When a racing drone noses into the ground, the front edge of its base plate gets chipped. A cheap sacrificial part is wanted under that edge.

- Datum: the frame's middle, with the nose towards −y.
- It lies flat under a 2.5 mm base plate. The plate's front edge runs from about (±24, −91) to (±18, −111), and across the nose near y −110 to −112.
- Two M3 × 10 screws at (±18.5, −91.5) come up through it and the plate. They need at least 5 mm of thread in the standoffs above.
- The ground is 7.5 mm below the plate, and the screw heads are 1.65 mm high. At least 3 mm must stay free under them.
- The plate has openings between the screws that should stay mostly open.
- 50,000 a year; replaceable with a hexagon key.

The part only has to stand proud of the plate's edge and be cheap to lose. A flat piece of phenolic laminate, routed to shape, does that with no mould.

Its outline repeats the nose of the base plate 2 to 3 mm further out, so a frontal scrape meets the bumper's edge before the plate's. The corners are rounded generously.

Thickness is limited from both sides. At 1.5 mm, bumper and plate take 4 mm of the 10 mm screw and leave 6 mm in the standoff. The screw heads then stay 7.5 − 1.5 − 1.65 = 4.35 mm above the ground.

The middle is one large window, which keeps the piece light and the plate's openings largely free. The two holes are 3.2 mm, since nothing is located by them.

The part in CadQuery (millimetres):

```python
"""Nose bumper."""

import cadquery as cq

NOSE_POST = (18.5, -91.5)
BUMPER_T = 1.5
M3_CLEAR = 3.2
BUMPER = [(0, -90.5, 4), (15, -85, 3), (21, -85, 2), (26.4, -91, 4), (19.8, -114, 9), (10.6, -115.3, 2.5), (8.6, -111.5, 1.5), (0, -112.5, 15)]
BUMPER_WINDOW = [(0, -94, 2), (13.5, -89, 1.5), (13.5, -106.5, 4), (0, -106.5, 0)]


def both(x, y):
    return [(x, y), (-x, y)]


def flipped(corners):
    return [(-x, y, r) for x, y, r in reversed(corners)]


def about_y(half):
    """The whole outline of a half that is mirrored left to right."""
    return [c for c in half if c[0] or c[2]] + flipped([c for c in half if c[0]])


def plate(corners):
    """A plate with rounded corners."""
    body = cq.Workplane("XY").polyline([c[:2] for c in corners]).close().extrude(BUMPER_T)
    for x, y, r in corners:
        body = body.edges(cq.selectors.NearestToPointSelector((x, y, BUMPER_T / 2))).fillet(r)
    return body


bumper = (
    plate(about_y(BUMPER))
    .cut(plate(about_y(BUMPER_WINDOW)))
    .faces(">Z")
    .workplane(origin=(0, 0, 0))
    .pushPoints(both(*NOSE_POST))
    .hole(M3_CLEAR)
)

result = bumper
```
